- Carries the tyre of a small robot's wheel and is pushed onto the drive shaft by hand, without tools.
- Datum: wheel axis and the tyre's outer side; the tyre runs from 0 to 26 mm.
- Tyre: two beads of 46.6 mm bore, unstretched, at 1.5 to 3.7 and 22.3 to 24.5. They must not creep sideways.
- Shaft: 5.4 mm round with two flats, 3.7 mm apart where they begin and 8.5 long, tapering 0.5° a side toward the tip.
- Parts of the gearbox stand 1.7 mm past the start of those flats, at radii of 30 to 33 mm. The tyre must clear them.
- Loads: 25 N radial in the tyre's middle plane, standing; 78 mN m at stall.
- Used indoors. The outer face is in view.
- Volume: 1,000,000 a year.

Each bead sits on a 47.8 mm seat, which stretches it by 2.6%. A 51 mm lip and an inner rib keep it in place. That seat is an undercut, so the mould has two slides; everything else draws along the axis. The material is ABS.

The hub rises to 30.2, which is 4.2 mm past the tyre, and so holds the tyre more than 2 mm clear of the gearbox. Its socket tapers like the shaft. Two small crush ribs on each flat close it to 3.6 mm, so it grips by 0.1 mm without needing an exact bore. The push is estimated at 60 N and has to be tested. The socket runs on past the shaft's tip to core out the hub.

Five spokes join hub and barrel. Behind each stands a 0.9 mm rib up to 14.2, which stiffens it against the offset load and carries a boss for an ejector. The outer face has a dished centre with a cap and five studs.

The model, in CadQuery:

```python
"""Rim."""

from math import cos, degrees, pi, radians, tan
import cadquery as cq

DRAFT, POCKET_DRAFT = 0.6, 10
EDGE_R, ROOT_BLEND = 0.4, 0.3
SEAT_PLAY = 0.1  # socket over the shaft, on the diameter and across the flats
SHAFT_D, SHAFT_FLATS = 5.4, 3.7  # TT wheel shaft
SHAFT_DRAFT = 0.5
TYRE_WIDTH = 26
BEAD_WIDTH = 2.2
LIP_R, LIP_Z, LIP_THICK = 25.5, 0.2, 1.3
LIP_FACE_R, LIP_STEP_R, LIP_LEDGE_R, LIP_STEP = 24.3, 24, 23.3, 0.5
OUTER_LIP_R = 23
BARREL_R, BARREL_MOUTH_R, BARREL_FOOT_R = 23.9, 22.7, 22.3
BEAD_RIB_R, BEAD_RIB_THICK = 25, 1
RING_R, RING_Z, RING_TOP_Z, RING_BLEND_R = 20.6, 2.2, 3.8, 1
SPOKES, SPOKE_TIP_WIDTH, SPOKE_TAPER, WINDOW_R, SPOKE_TOP_Z = 5, 6, 10, 4.5, 3
SPOKE_Z, SPOKE_FLAT_R, SPOKE_TIP_R, SPOKE_TIP_Z = LIP_Z, 10.5, 22, 1.2
DIMPLE_R, DIMPLE_D, DIMPLE_FLOOR_Z = 16.5, 1.4, 0.8
RIB_THICK, RIB_HUB_Z, RIB_TOP_Z = 0.9, 10.2, 14.2
EJECTOR_R, EJECTOR_D = 18, 2.1
HUB_TOP_R, HUB_FOOT_R, HUB_TOP_Z = 6.8, 7, 30.2
HUB_COLLAR_R, HUB_COLLAR_FOOT_R, HUB_COLLAR_Z = 8.3, 8.5, 11
DISH_MOUTH_R, DISH_WAIST_R, DISH_R, DISH_Z = 8.5, 7, 6.7, 8.5
CAP_R, CAP_FOOT_R, CAP_Z = 4.2, 4.4, 6.5
STUD_R, STUD_D, STUD_HEIGHT = 5.5, 1.2, 1
SOCKET_GRIP, SOCKET_MOUTH_D, SOCKET_LEAD_IN = 3.6, 5.7, 1.3  # TT wheel shaft: a light push fit, across the crush ribs on the socket's flats
SOCKET_RIB_PITCH, SOCKET_RIB_R, SOCKET_FLOOR_Z = 2.4, 0.1, 9


def slope(angle):
    return tan(radians(angle))


def taper_pin(d, start, end, draft=DRAFT):
    """A round boss or core pin on the Z axis: d across at start, thinner toward end."""
    end_r = d / 2 - abs(end - start) * slope(draft)
    return (
        cq.Workplane("XZ")
        .polyline([(0, start), (d / 2, start), (end_r, end), (0, end)])
        .close()
        .revolve(360, (0, 0, 0), (0, 1, 0))
    )


def corners(section, *points):
    return [min(section.Vertices(), key=lambda v: (v.Center() - cq.Vector(x, 0, z)).Length) for x, z in points]


def polar(part, radius=0, start=0):
    """One copy of the part for each spoke."""
    return (
        cq.Workplane("XY")
        .polarArray(radius, start, 360, SPOKES)
        .eachpoint(lambda loc: part.val().moved(loc), True)
    )


BEAD_Z = LIP_Z + LIP_THICK


def across(point):
    """The same point of a section on the other side of the wheel's middle plane."""
    return point[0], TYRE_WIDTH - point[1]


def spoke_windows():
    """The five openings; a spoke lies on +X."""
    half = pi / SPOKES
    lean = slope(SPOKE_TAPER)
    apex_x = (SPOKE_TIP_WIDTH / 2 + RING_R * lean) / (tan(half) + lean)
    apex_r, flare = apex_x / cos(half), half + radians(SPOKE_TAPER)
    half_width = (LIP_R - apex_r) * tan(flare)
    window = (
        cq.Workplane("XY")
        .polyline([(apex_r, 0), (LIP_R, -half_width), (LIP_R, half_width)])
        .close()
        .extrude(RING_TOP_Z)
        .edges("|Z and <X")
        .fillet(WINDOW_R)
    )
    return polar(window, start=degrees(half))


def rim_barrel():
    """Barrel with a stepped lip and a bead rib at each side, and the ring that the spokes join."""
    top_z, rib_z = TYRE_WIDTH - LIP_Z, BEAD_Z + BEAD_WIDTH
    seat = [(LIP_R, LIP_Z), (LIP_R, BEAD_Z), (BARREL_R, BEAD_Z), (BARREL_R, rib_z), (BEAD_RIB_R, rib_z),
            (BEAD_RIB_R, rib_z + BEAD_RIB_THICK), (BARREL_R, rib_z + BEAD_RIB_THICK + ROOT_BLEND)]
    mouth = [(LIP_FACE_R, top_z), (LIP_STEP_R, top_z - LIP_STEP), (LIP_LEDGE_R, top_z - LIP_STEP), (BARREL_MOUTH_R, top_z - LIP_THICK)]
    ring = [(BARREL_FOOT_R, RING_TOP_Z), (RING_R, RING_TOP_Z), (RING_R, RING_Z), (BARREL_FOOT_R, RING_Z), (OUTER_LIP_R, LIP_Z + LIP_STEP)]
    outline = (
        cq.Workplane("XZ")
        .polyline([*seat, *map(across, reversed(seat)), *mouth, *ring, across(mouth[1]), across(mouth[0])])
        .close()
    )
    section = cq.Face.makeFromWires(outline.val())
    section = section.fillet2D(EDGE_R, corners(section, seat[0], across(seat[0]), mouth[-1], ring[1]))
    section = section.fillet2D(RING_BLEND_R, corners(section, ring[0]))
    return cq.Workplane("XZ").add(section).revolve(360, (0, 0, 0), (0, 1, 0))


def rim_star():
    """The stepped hub and the spokes, which are crowned and dimpled on the outer face, round a dished centre with a cap and five studs."""
    crown = [(SPOKE_FLAT_R, SPOKE_Z), (SPOKE_TIP_R, SPOKE_TIP_Z)]
    dish = [(DISH_MOUTH_R, SPOKE_Z), (DISH_WAIST_R, SPOKE_TOP_Z), (DISH_R, DISH_Z), (CAP_FOOT_R, DISH_Z), (CAP_R, CAP_Z), (0, CAP_Z)]
    hub = [(0, HUB_TOP_Z), (HUB_TOP_R, HUB_TOP_Z), (HUB_FOOT_R, HUB_COLLAR_Z), (HUB_COLLAR_R, HUB_COLLAR_Z), (HUB_COLLAR_FOOT_R, SPOKE_TOP_Z)]
    outline = (
        cq.Workplane("XZ")
        .moveTo(*dish[0])
        .lineTo(*crown[0])
        .tangentArcPoint(crown[1], relative=False)
        .polyline(
            [(BARREL_MOUTH_R, RING_Z), (BARREL_MOUTH_R, SPOKE_TOP_Z), *reversed(hub), *reversed(dish[1:])],
            includeCurrent=True,
        )
        .close()
    )
    section = cq.Face.makeFromWires(outline.val())
    section = section.fillet2D(ROOT_BLEND, corners(section, *dish[:-1], *hub[1:]))
    return (
        cq.Workplane("XZ")
        .add(section)
        .revolve(360, (0, 0, 0), (0, 1, 0))
        .cut(spoke_windows())
        .union(polar(taper_pin(STUD_D, DISH_Z, DISH_Z - STUD_HEIGHT), STUD_R))
        .cut(polar(taper_pin(DIMPLE_D, 0, DIMPLE_FLOOR_Z, POCKET_DRAFT), DIMPLE_R))
    )


def rim_rib():
    """The rib behind a spoke, rising from the hub's collar to the barrel, with its ejector boss."""
    foot_z, inner_r = (RING_Z + SPOKE_TOP_Z) / 2, (HUB_FOOT_R + HUB_COLLAR_R) / 2
    top_y = RIB_THICK / 2
    foot_y = top_y + (RIB_TOP_Z - foot_z) * slope(DRAFT)
    side_view = (
        cq.Workplane("XZ")
        .polyline([(inner_r, 0), (BARREL_MOUTH_R, 0), (BARREL_MOUTH_R, RIB_TOP_Z), (EJECTOR_R, RIB_TOP_Z), (inner_r, RIB_HUB_Z)])
        .close()
        .extrude(EJECTOR_D, both=True)
    )
    return (
        cq.Workplane("YZ")
        .polyline([(-foot_y, foot_z), (foot_y, foot_z), (top_y, RIB_TOP_Z), (-top_y, RIB_TOP_Z)])
        .close()
        .extrude(BARREL_R)
        .intersect(side_view)
        .union(taper_pin(EJECTOR_D, RIB_TOP_Z, foot_z, -DRAFT).translate((EJECTOR_R, 0, 0)))
    )


def wheel_socket():
    """Tapered like the TT shaft, which it grips by two crush ribs on each flat; it runs on past the shaft's tip to core the hub out."""
    top_y = (SHAFT_FLATS + SEAT_PLAY) / 2
    floor_y = top_y - (HUB_TOP_Z - SOCKET_FLOOR_Z) * slope(SHAFT_DRAFT)
    flats = (
        cq.Workplane("YZ")
        .polyline([(-floor_y, SOCKET_FLOOR_Z), (floor_y, SOCKET_FLOOR_Z), (top_y, HUB_TOP_Z), (-top_y, HUB_TOP_Z)])
        .close()
        .extrude(SHAFT_D, both=True)
    )
    socket = taper_pin(SHAFT_D + SEAT_PLAY, HUB_TOP_Z, SOCKET_FLOOR_Z, SHAFT_DRAFT).intersect(flats)
    crush_rib = cq.Workplane("XY").circle(SOCKET_RIB_R).extrude(-HUB_TOP_Z).val()
    for side in (1, -1):
        for x in (-SOCKET_RIB_PITCH / 2, SOCKET_RIB_PITCH / 2):
            place = cq.Location((x, side * (SOCKET_GRIP / 2 + SOCKET_RIB_R), HUB_TOP_Z), (-side * SHAFT_DRAFT, 0, 0))
            socket = socket.cut(cq.Workplane(obj=crush_rib.moved(place)))
    return socket.union(taper_pin(SOCKET_MOUTH_D, HUB_TOP_Z, HUB_TOP_Z - SOCKET_LEAD_IN, 45))


result = (
    rim_barrel()
    .union(rim_star())
    .union(polar(rim_rib()))
    .cut(wheel_socket())
)
```
